Main frame plate of a small ducted quadcopter; everything hangs from it. Datum: craft centre, nose toward −y. All screws are M2.
- Motors hang below at (±39.6, ±39.6), screw circle 9 or 12 mm, shaft end to clear. Each lifts 4.2 N.
- Standoffs below: (±27.6, 0), (0, ±27.6), (±9.6, −67), (0, 59).
- Control board below: 25.5 mm square turned 45°; its parts reach to 1.85 mm under the plate.
- Spare electronics: 20 mm square.
- Camera, 19 mm wide, tilts about y −53.2, 3 mm above the plate. Bracket screws: x ±12.5, y −58.3 and −48.1. Its lead drops behind it.
- Action-camera mount: (±11, −37.7).
- Battery strap, 15 × 2.2 mm, passes under the plate between y ±14.4.
- Aerial holder hooks through the tail at y 48.5.

Rotors draw air from above and hover near 365 Hz. Dry use, 1,500 a year.

The plate must be stiff, light and open to the air. I rout it from 3 mm 7075-T6. Windows leave front arms about 5.7 mm wide, braced by a second strut toward the nose. I estimate their first mode at 420 Hz, above hover but to be tested.

The strap is thicker than the 1.85 mm of room over the board. A pocket 1.7 mm deep in the underside lets it stand only 0.5 mm proud, which leaves 1.35 mm. The strap slots are 18 × 2.6 mm.

The pocket makes the weakest section. Two rotors give 2 × 4.2 × 30.6 = 257 N mm there, or about 20 MPa, a small part of the alloy's strength.

Motor holes are short slots that take both screw circles. The camera bay is 19.4 mm wide, and its back edge ends the downward tilt. A 14 × 4 mm slot behind it passes the lead.

The part in CadQuery (millimetres):

```python
"""Main plate."""

import math
import cadquery as cq

WHEELBASE = 112
ARM = WHEELBASE / 2 / math.sqrt(2)
CORNERS = [(1, -1), (1, 1), (-1, 1), (-1, -1)]  # front left, rear left, rear right, front right
MOTORS = [(x * ARM, y * ARM) for x, y in CORNERS]
INNER_POST, NOSE_POST, TAIL_POST = 27.6, (9.6, -67), (0, 59)
INNER_POSTS = [(0, -INNER_POST), (INNER_POST, 0), (0, INNER_POST), (-INNER_POST, 0)]
NOSE_POSTS = [NOSE_POST, (-NOSE_POST[0], NOSE_POST[1])]
POSTS = INNER_POSTS + NOSE_POSTS + [TAIL_POST]
M2_CLEAR = 2.2
PLATE_T = 3
BAY_HALF, BAY_BACK = 9.7, -49.3  # bay for a 19 x 19 micro camera; its back edge ends the tilt
LEAD_SLOT, LEAD_SLOT_L, LEAD_SLOT_W = (0, -43.6), 14, 4  # for the camera's lead
PLATE_EDGE = [(BAY_HALF, BAY_BACK, 1.2), (BAY_HALF, -61.5, 1.5), (6.9, -64.5, 1.5), (6.9, -69.8, 1.5), (10.2, -69.8, 2), (34.6, -49, 8), (41, -47.8, 2),
              (49, -39.6, 2), (41, -31.5, 2), (35, -31, 4), (23.2, -18.8, 10), (23.2, -7.5, 10), (30.4, -1.3, 2), (30.4, 1.3, 2), (23.2, 7.5, 10),
              (23.2, 18, 10), (35.3, 31, 4), (41, 31.5, 2), (49, 39.6, 2), (39.6, 49, 2), (30.8, 39.8, 6), (11.8, 34.2, 2.5), (2.2, 61.8, 2.5)]
FRONT_WINDOW = [(15.3, -56.2, 1.3), (30.3, -43.5, 2), (30.3, -34.3, 2), (17.5, -21.3, 4), (11.7, -25, 4), (11.7, -34, 4), (15.3, -39.5, 4)]
REAR_WINDOW = [(13, 19.6, 1.3), (32.5, 36.8, 1.1), (10, 29.3, 1.3)]
TAIL_WINDOW = [(7.9, 31.7, 2.5), (0, 56, 1.8), (-7.9, 31.7, 2.5)]
CENTRE_HOLE, SHAFT_HOLE = 12, 5
SLOT_Y, SLOT_L, SLOT_W = 14.4, 18, 2.6
POCKET_D = 1.7  # the underside is relieved between the arms, which saves weight and takes the strap clear of the board
CENTRE_POCKET = [(15.2, 3.4, 2), (21, 3.4, 2.6), (21, 11, 4), (15, SLOT_Y, 4)]  # one quarter
MOTOR_CIRCLE, WIDE_MOTOR_CIRCLE = 9, 12  # four M2 on a 9 circle, the standard face of 11xx to 14xx motors; the slots also take the 12 circle
BOARD_SQUARE, VIDEO_SQUARE = 25.5, 20  # the standard whoop and mini stack patterns
BOARD_SCREWS = [(x * BOARD_SQUARE / math.sqrt(2), y * BOARD_SQUARE / math.sqrt(2)) for x, y in ((0, -1), (1, 0), (0, 1), (-1, 0))]
VIDEO_SCREWS = [(x * VIDEO_SQUARE / 2, y * VIDEO_SQUARE / 2) for x, y in CORNERS]
CAMERA_W = 19
PIVOT_Y = -53.2
BRACKET_PITCH = 10.2
BRACKET_SCREW_X = 3
BRACKET_SCREWS = [(s * (CAMERA_W / 2 + BRACKET_SCREW_X), PIVOT_Y + k * BRACKET_PITCH / 2) for s in (1, -1) for k in (-1, 1)]
MOUNT_EAR = (11, -37.7)
MOUNT_EARS = [MOUNT_EAR, (-MOUNT_EAR[0], MOUNT_EAR[1])]


def rounded(corners):
    """A sketch with a radius at each corner (x, y, radius)."""
    shape = cq.Sketch().polygon([c[:2] for c in corners + corners[:1]])
    for x, y, radius in corners:
        shape = shape.reset().vertices(cq.selectors.NearestToPointSelector((x, y, 0))).fillet(radius)
    return shape.reset()


def flipped(corners, x=1, y=1):
    return [(c[0] * x, c[1] * y, c[2]) for c in corners[::-1]]


def plate_pocket():
    half = flipped(CENTRE_POCKET, y=-1) + CENTRE_POCKET
    return rounded(half + flipped(half, x=-1))


plate = cq.Workplane("XY").placeSketch(rounded(PLATE_EDGE + flipped(PLATE_EDGE, x=-1))).extrude(PLATE_T)
for window in (FRONT_WINDOW, flipped(FRONT_WINDOW, x=-1), REAR_WINDOW, flipped(REAR_WINDOW, x=-1), TAIL_WINDOW):
    plate = plate.cut(cq.Workplane("XY").placeSketch(rounded(window)).extrude(PLATE_T))
plate = plate.cut(cq.Workplane("XY").placeSketch(plate_pocket()).extrude(POCKET_D))

motor_slot_r = (MOTOR_CIRCLE + WIDE_MOTOR_CIRCLE) / 4
motor_slot_l = (WIDE_MOTOR_CIRCLE - MOTOR_CIRCLE) / 2 + M2_CLEAR

result = (
    plate.faces(">Z").workplane(origin=(0, 0, 0))
    .pushPoints([(0, SLOT_Y), (0, -SLOT_Y)]).slot2D(SLOT_L, SLOT_W).cutThruAll()
    .pushPoints([LEAD_SLOT]).slot2D(LEAD_SLOT_L, LEAD_SLOT_W).cutThruAll()
    .pushPoints([(x + s * motor_slot_r, y) for x, y in MOTORS for s in (1, -1)])
    .slot2D(motor_slot_l, M2_CLEAR).cutThruAll()
    .pushPoints([(x, y + s * motor_slot_r) for x, y in MOTORS for s in (1, -1)])
    .slot2D(motor_slot_l, M2_CLEAR, 90).cutThruAll()
    .pushPoints([(0, 0)]).hole(CENTRE_HOLE)
    .pushPoints(MOTORS).hole(SHAFT_HOLE)
    .pushPoints(POSTS + BOARD_SCREWS + VIDEO_SCREWS + BRACKET_SCREWS + MOUNT_EARS).hole(M2_CLEAR)
)
```
